Two of these in each robot, 2,000 a year, connect a sliding door's bracket to the ball carriage that guides it. Seen from the carriage's centre on a 1.9 mm plate that covers it (x outboard, y up, z forward), the screws into the carriage are M3 cap screws at (±10, ±10), and the bracket is an upright steel strip, 1.9 mm thick and 80 mm high, whose inner face lies at x 9 and whose rear edge is at z 9.6, with 4.5 mm holes at z 16.6 and y −22, 0 and 22. A guest who leans on the door puts 107 N downward on the strip, 105 mm ahead of the plate; the bracket must come off without loosening the carriage.

The lean gives about 11 N m at the base, and the bracket's screws lie across the carriage's, so the part needs a stiff corner with deep threads. A bent angle would flex there and hold few threads. I mill it from 6061, 28 × 60 × 23 mm.

A 5.2 mm base takes the four carriage screws. On it stands a rib, 14 mm thick, whose outer face is the bracket's seat at x 9. Three M4 threads run through it, 22 mm apart, and share the moment: 107 N at 88.5 mm from the screws is 9.5 N m, or 215 N on each outer screw.

The rib would cover the heads of two carriage screws, so two 7.5 mm gaps are cut across it, wide enough for a 5.5 mm head. That leaves three teeth, one for each thread. The bracket unscrews from the side while the carriage screws stay tight.

CAD program (build123d, mm):

```python
"""Carriage block. Lies on the belt plate at z = 0; the door's bracket is screwed to the +x side of its three teeth."""

from build123d import *

SLOT_X = 186


def four(x, y):
    return [(a * x, b * y) for b in (-1, 1) for a in (-1, 1)]


UP = (0, 0, 1)
LEFT = (-1, 0, 0)
RIGHT = (1, 0, 0)
AFT = (0, 1, 0)
SHEET = 1.9
CLEAR = {3: 3.4, 4: 4.5, 5: 5.5, 6: 6.6}
POST = 20
POST_X = 176
POST_Y = (-90, 130)
RAIL_Y = POST_Y[0] - POST / 2
CARRIAGE_H = 13
CARRIAGE_HOLES = four(10, 10)
BELT_PLATE_Y = RAIL_Y - CARRIAGE_H
BLOCK_Y = BELT_PLATE_Y - SHEET
BLOCK, BLOCK_BASE, BLOCK_RIB, BLOCK_GAP = (28, 60, 23), 5.2, (-5, SLOT_X - SHEET / 2 - POST_X), 7.5
BLADE_SCREW_Y = -131.5
BLADE_HOLES = (-22, 0, 22)
STANDING = (Align.CENTER, Align.CENTER, Align.MIN)


def facing(point, way, across=None):
    """The place at point whose z runs along way."""
    return Plane(point, x_dir=across or (AFT if abs(way[0]) > 0.9 else RIGHT), z_dir=way).location


def block(xs, ys, zs, mode=Mode.ADD):
    """A box between two values on each axis."""
    with Locations((sum(xs) / 2, sum(ys) / 2, sum(zs) / 2)):
        Box(*(abs(b - a) for a, b in (xs, ys, zs)), mode=mode)


def studs(points, way, d, length, mode=Mode.ADD):
    with Locations(*[facing(p, way) for p in points]):
        Cylinder(d / 2, length, align=STANDING, mode=mode)


def holes(points, way, d, depth):
    studs(points, way, d, depth, Mode.SUBTRACT)


def pierce(points, d, t):
    """Holes through a level sheet whose underside is z = 0."""
    holes([(p[0], p[1], 0) for p in points], UP, d, t)


w, length, height = BLOCK
with BuildPart() as carrier:
    Box(w, length, BLOCK_BASE, align=STANDING)
    block(BLOCK_RIB, (-length / 2, length / 2), (BLOCK_BASE, height))
    for _, y in CARRIAGE_HOLES[::2]:
        block((-w, w), (y - BLOCK_GAP / 2, y + BLOCK_GAP / 2), (BLOCK_BASE, height), Mode.SUBTRACT)
    pierce(CARRIAGE_HOLES, CLEAR[3], BLOCK_BASE)
    holes([(BLOCK_RIB[1], y, BLOCK_Y - BLADE_SCREW_Y) for y in BLADE_HOLES], LEFT, 4, w)

result = carrier.part
```
